This part turns a piston's axial stroke into the radial motion of three gripper jaws. Heights are from the gripper's rear face, jaws shut.

- Piston: the rod's end seats at 14.3 in a 10 mm pilot. An M5 screw enters it by 7 mm.
- Body: 10 H7 rod hole from 22 to 28. An O-ring in a groove from 22.9 to 25.2 seals the rod. The pocket, 28 to 39.5, has a 13 mm core and three lobes 8.06 mm wide, reaching 15 mm radius.
- Jaws at 0°, 120°, 240°: each has a T-slot descending outward at 40° to the axis. Measured square from the parallel line through radius 7.5, height 30.5, its hooks lie from 0.4 to 2.2 mm with a 4 mm mouth. The 8 mm room behind ends at 4.0 mm.

Travel 5.2 mm forward; 482 N push, 436 N pull. It enters from the front, past the jaws. Greased, 60 cycles a minute, 3,000 a year.

Rod and head are one piece of C45, turned from bar; the arms are milled and the ribs cut on a tilted indexer. Head and rod are then hardened, ground and nickel plated against wear.

The head is 5.7 mm high and starts at 28.3. That leaves 0.3 mm to the pocket floor when shut and to the pocket's top at full travel.

Each 7.6 mm arm carries a rib 1.7 mm thick on a 3.4 mm web. Shut, the rib bears on the hooks and has 0.1 mm of play behind it. An arm pulls with 145 N, or 226 N square to the slope. On 3 mm of engaged length the rib's lips bend at about 94 MPa.

The arm tips narrow by 0.6 mm a side and are chamfered underneath, to lead them past the jaws. The rod is 9.92 mm, with a 9.6 mm relief at the head for the grinding wheel.

The model, in OpenSCAD:

```openscad
// Wedge cam. Origin: on the axis, where the rod meets the head.

$fn = 96;

JAW_ANGLES = [0, 120, 240];
WEDGE_ANGLE = 40;  // between the ribs and the axis
PISTON_STROKE = 5.2;  // takes up the play of hooks, guides and rod, then moves the jaws through their stroke
EDGE = 0.3;  // lead-in chamfers and broken edges
WALL_Z = 22;
ROD_HOLE = 10;
ROD_PLAY = 0.08;  // the hole is H7; anodising and plating take 0.045 of the play
ROD_GROOVE_Z = 22.9;
ROD_GROOVE_W = 2.3;
ROD_LAND = 2.5;  // bears the cam's side load, in front of the seal
POCKET_Z = ROD_GROOVE_Z + ROD_GROOVE_W + ROD_LAND + EDGE;
JAW_R = 7.5;  // radius and height of the point that fixes the slope's line, jaws shut
JAW_Z = 30.5;
FLANGE_W = 14;
HOOK_FROM = 0.4;  // square to the slope, from the line through JAW_R, JAW_Z
HOOK_TO = 2.2;
HOOK_FLOOR = 4;
HOOK_PLAY = 0.1;  // no wheel reaches under the hooks, so the play is wider than a ground fit's
CAM_Z = POCKET_Z + 0.3;
CAM_H = 5.7;
CAM_D = 27;
CAM_CHAMFER = 0.5;
ARM_W = 7.6;  // the pocket's lobes clock the arms to the hooks
ARM_FILLET = 6.5;
WEB_W = 3.4;
ARM_LEAD = 2.2;  // the tips narrow to enter the jaws
ARM_TAPER = 0.6;
TRACK_RELIEF = 0.3;  // under the hooks
TRACK_FLOOR = HOOK_FROM - TRACK_RELIEF;
RIB_UNDERSIDE = HOOK_TO;  // shut, the rib bears on the hooks
RIB_TOP = HOOK_FLOOR - HOOK_PLAY;
ROD_D = ROD_HOLE - ROD_PLAY;
ROD_RELIEF_D = 9.6;  // for the grinding wheel
ROD_RELIEF_W = 1;
ROD_THREAD = 5;
ROD_DEPTH = 9;
ROD_DRILLED = 11;
PISTON_Z = 8.3;
PISTON_L = WALL_Z - PISTON_Z - PISTON_STROKE;
PILOT_DEPTH = 2.5;  // the rod's end stands in the piston
ROD_L = CAM_Z - (PISTON_Z + PISTON_L - PILOT_DEPTH);
PITCH = 0.8;  // M5, ISO metric coarse
THREAD_CHAMFER = 0.2;
DRILL_POINT = 140;
EPS = 0.01;

// The wedge's slope through a point: x down and outward along it, z toward the jaw.
module on_slope(x, z) {
    translate([x, 0, z]) rotate([0, 90 - WEDGE_ANGLE, 0]) children();
}

// The room of a tapped hole below z = 0: chamfer, full size, drilled run-out and point.
module tapped_hole(d, depth, drilled) {
    drill = d - PITCH;
    tip = drilled + drill / 2 / tan(DRILL_POINT / 2);
    rotate_extrude()
        polygon([
            [0, EPS], [0, -tip], [drill / 2, -drilled], [drill / 2, -depth], [d / 2, -depth],
            [d / 2, -THREAD_CHAMFER], [d / 2 + THREAD_CHAMFER, 0], [d / 2 + THREAD_CHAMFER, EPS]
        ]);
}

// The cam's three arms from above.
module cam_outline() {
    intersection() {
        offset(r = -ARM_FILLET) offset(delta = ARM_FILLET)
            for (angle = JAW_ANGLES)
                rotate(angle)
                    polygon([
                        [0, -ARM_W / 2], [CAM_D / 2 - ARM_LEAD, -ARM_W / 2], [CAM_D / 2, ARM_TAPER - ARM_W / 2],
                        [CAM_D, 0],
                        [CAM_D / 2, ARM_W / 2 - ARM_TAPER], [CAM_D / 2 - ARM_LEAD, ARM_W / 2], [0, ARM_W / 2]
                    ]);
        circle(d = CAM_D);
    }
}

module head() {
    difference() {
        linear_extrude(CAM_H) cam_outline();

        // Chamfer under the tips, which leads them past the jaws
        rotate_extrude()
            translate([CAM_D / 2 + CAM_CHAMFER, 0]) circle(2 * CAM_CHAMFER, $fn = 4);

        // On each arm, the rib's outer face and the two tracks under it
        for (angle = JAW_ANGLES)
            rotate(angle) on_slope(JAW_R, JAW_Z - CAM_Z) {
                translate([-CAM_D / 2, -FLANGE_W / 2, RIB_TOP])
                    cube([CAM_D, FLANGE_W, CAM_H]);
                for (side = [-1, 1])
                    translate([-CAM_D / 2, side * (WEB_W + ARM_W) / 2 - ARM_W / 2, TRACK_FLOOR])
                        cube([CAM_D, ARM_W, RIB_UNDERSIDE - TRACK_FLOOR]);
            }
    }
}

// Piston rod
module rod() {
    rotate_extrude()
        polygon([
            [0, EPS], [0, -ROD_L], [ROD_D / 2 - EDGE, -ROD_L], [ROD_D / 2, 2 * EDGE - ROD_L],
            [ROD_D / 2, -ROD_RELIEF_W], [ROD_RELIEF_D / 2, -ROD_RELIEF_W], [ROD_RELIEF_D / 2, EPS]
        ]);
}

difference() {
    union() {
        head();
        rod();
    }
    // Tapped for the piston bolt
    translate([0, 0, -ROD_L]) rotate([180, 0, 0])
        tapped_hole(ROD_THREAD, ROD_DEPTH, ROD_DRILLED);
}
```
